The wheel end of a gearbox's output axle. Heights run along the axle toward the wheel, from the middle of the gearbox.
- Wheel: its socket takes a shaft 5.4 mm round, 3.6 across flats, the flats 7.9 long, tip at 18.4. The wheel's middle is at 27.25.
- Driven by an acetal pinion, 13 teeth, module 0.5, shift +0.3, axis 11.25 mm away, from 5.1 to 8.0 high. Reduction 2.46. The wheel below that pinion ends at 5.1 and reaches under this part.
- Case wall from 8.1 to 9.4, with a bore of 7.35 mm as the bearing.
- A hardened steel pin, 2 x 30 mm (±0.5), starts at -13 and links this part to the axle's other end. A gear that turns on the pin ends at 5.4.
- Loads: 0.095 N m at stall; 40 N across the wheel when it hits a wall.
- 250 rpm, greased, 12,000 a year.

The torque comes in at the teeth and leaves at the flats, so I mould gear, journal and wheel seat as one acetal piece. The steel pin then only has to resist bending. It is needed for that: the wall blow gives 40 x 16.75 = 670 N mm where the flats begin, and solid acetal would see about 67 MPa there, near its yield.

The gear has 32 teeth with a shift of -0.3, from 5.5 to 7.8 mm, clear of the wheel below by 0.4 mm. A 9 mm collar ends at 8.0 and takes end thrust against the case with 0.1 mm of play. The journal is 7.2 mm, 0.15 less than its bore.

The pin's hole is 1.96 mm, a press fit. It runs 0.6 mm past the pin's nominal end, so a long pin does not stop the shaft before it is in place. A 1.4 mm hole on through the tip lets air out during pressing.

The model, in FreeCAD:

```python
"""Output shaft. Gear and wheel seat are one moulding, so the core carries none of the drive's torque."""

import math
import FreeCAD as App
import Part
from FreeCAD import Vector

LEAD_IN = 0.3
BOX_T = 18.8
BOX_WALL = 1.3
PIN_D = 2
DOWEL_ROOM = 0.6  # past the end of the shaft core, whose standard allows 0.5 on the length
FLOOR_Z = BOX_T / 2 - BOX_WALL
MODULE, PRESSURE_ANGLE, BACKLASH = 0.5, 20, 0.1
OUTPUT_TEETH = 32
THIRD_PINION_SHIFT = 0.3
TIP_CLEARANCE = 0.25
END_PLAY = 0.1
OUTPUT_Z, OUTPUT_FACE = 5.5, 2.3
SHAFT_D, SHAFT_AF, SHAFT_L, FLAT_L, TIP_HOLE_D = 5.4, 3.6, 36.8, 7.9, 1.4
JOURNAL_D, JOURNAL_END, COLLAR_D = 7.2, 9.8, 9
SHAFT_CORE_L, SHAFT_CORE_Z, SHAFT_CORE_GRIP = 30, -13, 0.04  # the hardened pin that joins the two plastic ends


def polar(radius, angle):
    return Vector(radius * math.cos(angle), radius * math.sin(angle), 0)


def lead_in(d, z, way, width=LEAD_IN):
    """The chamfer at the mouth of a bore of diameter d that runs from z along way, 1 or -1."""
    return Part.makeCone(d / 2 + width, d / 2 - width, 2 * LEAD_IN, Vector(0, 0, z), Vector(0, 0, way))


def half_tooth_angle(teeth, shift, radius):
    """Half the angle that an involute tooth fills at this radius, without backlash."""
    pressure = math.radians(PRESSURE_ANGLE)
    rolled = math.acos(min(MODULE * teeth / 2 * math.cos(pressure) / radius, 1))
    return (math.pi / 2 + 2 * shift * math.tan(pressure)) / teeth + math.tan(pressure) - pressure - math.tan(rolled) + rolled


def gear_outline(teeth, shift=0, addendum=1, mate_addendum=1, thinning=BACKLASH / 2):
    """Involute teeth, the first one on +x, each thinned for backlash."""
    pitch_r = MODULE * teeth / 2
    root_r, tip_r = pitch_r + MODULE * (shift - mate_addendum - TIP_CLEARANCE), pitch_r + MODULE * (shift + addendum)
    foot_r = pitch_r * math.cos(math.radians(PRESSURE_ANGLE))  # the base circle, which lies outside the root
    radii = [foot_r + (tip_r - foot_r) * share for share in (0, 0.1, 0.3, 0.6, 1)]
    flank = [(r, half_tooth_angle(teeth, shift, r) - thinning / 2 / pitch_r) for r in radii]
    foot, tip = flank[0][1], flank[-1][1]
    step = 2 * math.pi / teeth
    edges = []
    for i in range(teeth):
        mid = i * step
        flanks = []
        for way in (-1, 1):
            curve = Part.BSplineCurve()
            curve.interpolate([polar(r, mid + way * angle) for r, angle in flank])
            flanks.append(curve.toShape())
        edges += [
            Part.LineSegment(polar(root_r, mid - foot), polar(foot_r, mid - foot)).toShape(),
            flanks[0],
            Part.Arc(polar(tip_r, mid - tip), polar(tip_r, mid), polar(tip_r, mid + tip)).toShape(),
            flanks[1],
            Part.LineSegment(polar(foot_r, mid + foot), polar(root_r, mid + foot)).toShape(),
            Part.Arc(polar(root_r, mid + foot), polar(root_r, mid + step / 2), polar(root_r, mid + step - foot)).toShape(),
        ]
    return Part.Face(Part.Wire(edges))


def shaft_end(way, root):
    """One flatted end of the axle, from z = root to its tip along way."""
    tip = way * SHAFT_L / 2
    end = Part.makeCylinder(SHAFT_D / 2, abs(tip - root), Vector(0, 0, root), Vector(0, 0, way))
    # the seam goes under a flat, clear of the chamfered edges
    end = end.rotated(Vector(0, 0, 0), Vector(0, 0, 1), 90)
    flat_z = min(tip, tip - way * FLAT_L)
    for y in (SHAFT_AF / 2, -SHAFT_AF / 2 - SHAFT_D):
        end = end.cut(Part.makeBox(SHAFT_D, SHAFT_D, FLAT_L, Vector(-SHAFT_D / 2, y, flat_z)))
    return end.makeChamfer(LEAD_IN, [e for e in end.Edges if abs(e.CenterOfMass.z - tip) < 1e-6])


def core_seat(mouth, way):
    """The press fit for the shaft's core, which stops on a step in the axle's other end and ends short of the step in this one."""
    return [
        Part.makeCylinder((PIN_D - SHAFT_CORE_GRIP) / 2, SHAFT_CORE_L + DOWEL_ROOM, Vector(0, 0, SHAFT_CORE_Z)),
        Part.makeCylinder(TIP_HOLE_D / 2, SHAFT_L, Vector(0, 0, -SHAFT_L / 2)),
        lead_in(PIN_D - SHAFT_CORE_GRIP, mouth, way),
    ]


base = Vector(0, 0, OUTPUT_Z)
journal = Part.makeCylinder(JOURNAL_D / 2, JOURNAL_END - OUTPUT_Z, base)
journal = journal.makeChamfer(LEAD_IN, [e for e in journal.Edges if abs(e.CenterOfMass.z - JOURNAL_END) < 1e-6])
gear = gear_outline(OUTPUT_TEETH, -THIRD_PINION_SHIFT).translated(base).extrude(Vector(0, 0, OUTPUT_FACE))
collar = Part.makeCylinder(COLLAR_D / 2, FLOOR_Z - END_PLAY - OUTPUT_Z, base)

shaft = journal.multiFuse([shaft_end(1, OUTPUT_Z), gear, collar]).removeSplitter()
for tool in core_seat(OUTPUT_Z, 1):
    shaft = shaft.cut(tool)

result = shaft.removeSplitter()
Part.show(result)
```
